What the crew grabs and what the ground scrapes: a skid on the belly of a 3.65 kg drone. The aircraft is carried by it with one hand, 36 N, and it touches the ground first when the aircraft is laid flat with its propeller blades turned along the span.

Datum: floor under the wing's chord plane; y negative toward the belly, z to the nose.
- The pod's seat follows y = -1.5 at z = 108, -29 at z = 195, -38 from z = 250 to 440, and -34 at z = 496, with straight runs between.
- The pod has a finger recess, 62 wide and 67 long, centred at z = 365.5, with its floor at y = -31.
- A removable nose starts at z = 494 with its belly at y = -38; don't touch it.
- The nacelles reach y = -50, and the skid must be lower.
- Keep within z = 130 to 530 and 50 mm of width.
- Must be easy to see in grass. 50 a year.

A long curved shell with a closed handle would need a costly tool, and only 50 are wanted. I print it in PA12 powder, which is also tough enough for gravel, and paint it red.

It reaches y = -57, so it meets the ground before the nacelles do. The body is a 1.5 mm shell, open toward the pod, and its foot follows the seat for glue. The hollow's sides lean in with the outside, which keeps the wall at about 1.5 mm up to the foot's rim. With nearly straight sides it would thin there to about 0.3 mm at z = 223 and 0.4 mm at z = 470, which is too thin to print soundly or to glue.

Over the finger recess the foot arches away to y = -47 from z = 326 to 421, which leaves 16 mm for fingers. The handle narrows from 30 to 22 mm there. I make it a box section with 1.5 mm walls, open at both ends so the powder comes out. Carrying 36 N over 95 mm bends it with under 0.9 N m, only a few MPa.

Ahead of the seam the foot steps down to clear the nose by 0.8 mm.

CAD program (FreeCAD, mm):

```python
"""Skid."""

import math
import FreeCAD as App
import Part
from FreeCAD import Vector

TAIL = 113
NOSE_SEAM = 494
POD_ROWS = [(TAIL, 22, 6, 34), (117, 27.5, 9, 37), (124, 31, 11.5, 38.5), (137, 36, 15.5, 40), (160, 45, 23, 43), (200, 58, 34, 48), (230, 64.5, 39.5, 51),
            (260, 69, 42, 53), (330, 72, 42, 55), (395, 71.5, 42, 55), (430, 69, 42, 55), (470, 63, 40.5, 54), (NOSE_SEAM, 58, 38, 52)]
FULLNESS = (2.8, 2.3)  # of belly and back; 2 is an ellipse
KEEL = [(TAIL - 5, -1.5), (195, -29), (250, -38), (440, -38), (NOSE_SEAM + 2, -34)]  # (z, y): floor of the skid's seat in the pod
SKID_ROWS = [(141, 3, 5, 5, -15), (147, 5.5, 8, 6, -17), (160, 7.5, 10, 7, -21), (197, 11.5, 12, 7, -32), (240, 16, 14, 7, -39), (300, 19, 16, 7, -40),
             (330, 19, 17, 7, -40), (420, 19, 17, 7, -40), (448, 18.5, 16, 7, -40), (472, 16.5, 14, 7, -39), (495, 12.5, 12, 7, -37),
             (506, 10, 10, 6, -37), (512, 6.5, 7, 5, -37), (515, 3, 4, 4, -37)]
SKID_WALL = 1.5
HANDLE_Z, HANDLE_UNDER, HANDLE_W = (326, 421), -47, (30, 22)
WAIST_Z = (352, 396)
SKID_SLOT, SKID_SCOOP, SKID_HOLE, SKID_RIB = (301, 15, 33), (433, 15, 20), (240, 9), (275, 5, 14)  # z, width, length
SKID_RIB_Y = (-54.2, -56)


def span(pair):
    return pair[1] - pair[0]


def faired(rows, count):
    """Rows at even steps, on curves that pass through the given ones and never overshoot them."""
    steps = [math.dist(a[:2], b[:2]) for a, b in zip(rows, rows[1:])]
    rates = [[(v - u) / h for u, v in zip(a, b)] for a, b, h in zip(rows, rows[1:], steps)]
    slopes = [rates[0], *([2 * p * q / (p + q) if p * q > 0 else 0 for p, q in zip(a, b)] for a, b in zip(rates, rates[1:])), rates[-1]]
    out = []
    for i in range(count - 1):
        s, k = i * sum(steps) / (count - 1), 0
        while s > steps[k]:
            s, k = s - steps[k], k + 1
        t, h = s / steps[k], steps[k]
        out.append([(1 + 2 * t) * (1 - t) ** 2 * a + t * (1 - t) ** 2 * h * p + t * t * (3 - 2 * t) * b + t * t * (t - 1) * h * q
                    for a, b, p, q in zip(rows[k], rows[k + 1], slopes[k], slopes[k + 1])])
    return [*out, rows[-1]]


def oval(z, half, belly, back, y=0, full_belly=FULLNESS[0], full_back=FULLNESS[1]):
    """A pod's section at z, widest at y."""
    points = []
    for k in range(24):
        across, high = math.sin(k * math.pi / 12), math.cos(k * math.pi / 12)
        depth, full = (back, full_back) if high > 0 else (belly, full_belly)
        swell = (abs(across) ** full + abs(high) ** full) ** (-1 / full)
        points.append(Vector(half * across * swell, y + depth * high * swell, z))
    curve = Part.BSplineCurve()
    curve.interpolate(Points=points, PeriodicFlag=True, Parameters=[float(k) for k in range(25)])
    return Part.Wire([curve.toShape()])


def pod_body(rows, count, wall=0):
    sections = [oval(z, half - wall, belly - wall, back - wall, *rest) for z, half, belly, back, *rest in faired(rows, count)]
    return Part.makeLoft(sections, True, False, False, 8)


def keel_y(z):
    (z0, y0), (z1, y1) = next(pair for pair in zip(KEEL, KEEL[1:]) if z <= pair[1][0])
    return y0 + (y1 - y0) * (z - z0) / (z1 - z0)


def polygon(points):
    return Part.Face(Part.makePolygon([*points, points[0]]))


def slot(y, z, width, length):
    """A slot's outline across the wing at y, centred on z and long in z."""
    r, h = width / 2, (length - width) / 2
    a, b = Vector(r, y, z + h), Vector(-r, y, z + h)
    c, d = Vector(-r, y, z - h), Vector(r, y, z - h)
    curves = [Part.Arc(a, Vector(0, y, z + h + r), b), Part.LineSegment(b, c),
              Part.Arc(c, Vector(0, y, z - h - r), d), Part.LineSegment(d, a)]
    return Part.Wire([curve.toShape() for curve in curves])


rooms = pod_body(SKID_ROWS[2:-2], 24, SKID_WALL)  # leans in with the outside, which keeps the wall up to the glued rim
# the handle is a box section, open at both ends for the powder
low, tall = HANDLE_Z[0] - SKID_WALL, span(HANDLE_Z) + 2 * SKID_WALL
bore_w = HANDLE_W[1] - 2 * SKID_WALL
bore = Part.makeBox(bore_w, 15, tall, Vector(-bore_w / 2, HANDLE_UNDER - SKID_WALL - 15, low))
bore = bore.makeFillet(SKID_WALL, [e for e in bore.Edges if e.BoundBox.ZLength > tall - 1])
rooms = rooms.cut(Part.makeBox(60, 150, tall, Vector(-30, -75, low)).cut(bore))

wide, slim = (w / 2 for w in HANDLE_W)
skid = pod_body(SKID_ROWS, 44)

# its foot follows the keel, arches over the finger recess and clears the nose
(z0, z1), tip = HANDLE_Z, -POD_ROWS[-1][2] - 0.8
foot = [*[(y, z) for z, y in KEEL[:3]], (KEEL[2][1], z0), (HANDLE_UNDER, z0), (HANDLE_UNDER, z1), (KEEL[3][1], z1), KEEL[3][::-1],
        (keel_y(NOSE_SEAM - 1), NOSE_SEAM - 1), (tip, NOSE_SEAM - 1), (tip, 530), (20, 530), (20, KEEL[0][0])]
skid = skid.cut(polygon([Vector(-30, y, z) for y, z in foot]).extrude(Vector(60, 0, 0)))

for side in (1, -1):
    waist = polygon([Vector(side * x, 0, z) for x, z in ((30, z0), (wide + 1, z0), (wide, WAIST_Z[0] - 13), (slim, WAIST_Z[0]), (slim, WAIST_Z[1]),
                                                         (wide, WAIST_Z[1] + 8), (wide + 1, z1), (30, z1))]).extrude(Vector(0, -70, 0))
    corners = [e for e in waist.Edges if e.BoundBox.YLength > 69 and z0 + 1 < e.CenterOfMass.z < z1 - 1]
    skid = skid.cut(waist.makeFillet(12, corners))

skid = skid.cut(rooms)

z, width, length = SKID_SCOOP  # a U round a tongue
scoop = Part.Face(slot(0, z + 2, width, length)).extrude(Vector(0, -70, 0))
tongue = Part.Ellipse(Vector(0, 0, z + 22), Vector(width / 2 - 3, 0, z + 11), Vector(0, 0, z + 11))
scoop = scoop.cut(Part.Face(Part.Wire([tongue.toShape()])).extrude(Vector(0, -70, 0)))
skid = skid.cut(scoop)

z, width, length = SKID_SLOT
window = Part.makeBox(width, 70, length, Vector(-width / 2, -70, z - length / 2))
window = window.makeFillet(6, [e for e in window.Edges if e.BoundBox.YLength > 69])
skid = skid.cut(window)

skid = skid.cut(Part.makeCylinder(SKID_HOLE[1] / 2, 70, Vector(0, 0, SKID_HOLE[0]), Vector(0, -1, 0)))

z, width, length = SKID_RIB  # a short rib behind the slot
inset = -span(SKID_RIB_Y) * math.tan(math.radians(30))
rib = Part.makeLoft([slot(SKID_RIB_Y[0], z, width, length),
                     slot(SKID_RIB_Y[1], z, width - 2 * inset, length - 2 * inset)], True, True)

result = skid.fuse(rib).removeSplitter()
Part.show(result)
```
